A drone's landing leg is raised by a crank, which moves a lever on the leg through a link. We need that link, 50 a year.

Crank and lever each carry a hardened pin with a journal of 5.95 mm diameter. The pins are parallel, point the same way, and must stand 38.86 mm apart. The faces of crank and lever from which they stand out are level with each other. From the face of crank or lever to the retaining clip there is 6.0 mm of journal. The clip is 11 mm across.

With the leg down, the crank is locked just past dead centre, and the link's line passes 19.2 mm from the leg's pivot; the skid lies 585 mm from that pivot. A hard landing then pushes the link endwise with 4.1 kN. Lifting the leg loads it only lightly, and it swings slowly, a few times per flight. With the leg up, the link lies across the crank's own axis, just above its face. There is no greasing in service, and dust is likely.

The load is a straight push of 4.1 kN, so the link is a straight flat bar in line with its pins. A flat bar can also cross the crank's axis when the leg is up.

It is 5.8 mm thick, which leaves 0.2 mm of side play in the 6.0 mm between face and clip. The holes are 6.0 mm on 5.95 mm journals, free to turn. The 0.05 mm of play in each lets the skid move by 2 x 0.05 x 585 / 19.2 = 3 mm, which can be felt by hand; on landing, the push on the link takes it up. Pressure in them is 4,100 / (5.95 x 5.8) = 119 MPa, which decides for 7075-T6. Movement is slow and rare, so I leave out bushes.

The width is 11.5 mm with round ends. That puts 2.75 mm of metal round each hole and gives the 11 mm clip a full face to run on. The plain section sees 4,100 / 67 = 61 MPa, and a bar this short won't buckle.

It is milled from flat bar. The distance between the holes sets the angle at which the leg stands when the crank is locked.

The part in build123d (millimetres):

```python
"""Link."""

import math
from build123d import *

CRANK_AT = (26, 34)
CRANK_R = 13
CRANK_TIP_R = 5.5
PAST_CENTRE = 6
LEVER_R = 24
LEVER_ANGLE = -45
LINK_T = 5.8
LINK_PIN_D = 6


def polar(radius, angle, about=(0, 0)):
    return about[0] + radius * math.cos(math.radians(angle)), about[1] + radius * math.sin(math.radians(angle))


def bearing_to(a, b):
    return math.degrees(math.atan2(b[1] - a[1], b[0] - a[0]))


LEVER_PIN = polar(LEVER_R, LEVER_ANGLE)
CRANK_ANGLE = bearing_to(CRANK_AT, LEVER_PIN) - PAST_CENTRE  # legs down: just past dead centre, against the stop
CRANK_PIN = polar(CRANK_R, CRANK_ANGLE, CRANK_AT)
LINK_L = math.dist(CRANK_PIN, LEVER_PIN)

with BuildPart() as link:
    with BuildSketch():
        with Locations((LINK_L / 2, 0)):
            SlotCenterToCenter(LINK_L, 2 * CRANK_TIP_R + 0.5)
    extrude(amount=LINK_T)
    with Locations((0, 0), (LINK_L, 0)):
        Hole(LINK_PIN_D / 2)

result = link.part
```
